At the foot of each lifting column, two shoulder screws in line form a hinge. Between the column's aluminium foot block and each screw's spherical bearing a distance piece is needed, 180 a year. From the block's face, the bearing's ball starts at 10 mm. It is bored 16 and has a flat face 20.7 mm across. The fixed lug round the bearing has its face at 11 mm, with a 30 mm bore. The screw has a 16 mm shoulder and an M12 thread; tightened to 55 N m, it clamps ball and distance piece on the block. The distance piece passes a 32 mm hole in a sheet cover. The hinge's centre, 17 mm from the block, takes up to 5.5 kN across the screw, and the clamped faces must not open.

The load bends the clamped stack at the block with 5,500 N x 17 mm, about 93 N m. What resists is the width of the face on the block, so I use nearly all that the cover's hole allows: 30 mm. With 55 N m on the screw, some 23 kN of clamping, that face stays shut to roughly 110 N m.

At the other end the lug's face is only 1 mm away. A 3 mm chamfer takes that end down to 24 mm, still wider than the ball's flat, and keeps the rim off the lug when the bearing tilts a little.

The length is 10 mm and the bore 16.1, to slide on the screw's shoulder. It is turned from free-cutting steel bar, parted off, faced parallel on the parted end and zinc-plated. Parallel ends matter, because a wedge would bend the screw as it is tightened.

The model, in CadQuery:

```python
"""Hinge spacer."""

import cadquery as cq

PIN_D = 16  # shoulder diameter, h8
COLLAR_D, COLLAR_L = 30, 10

COLLAR_BORE = PIN_D + 0.1

result = (
    cq.Workplane("XY")
    .circle(COLLAR_D / 2)
    .circle(COLLAR_BORE / 2)
    .extrude(COLLAR_L)
    .faces(">Z")
    .edges("%CIRCLE")
    .edges(cq.selectors.RadiusNthSelector(-1))
    .chamfer(3)
)
```
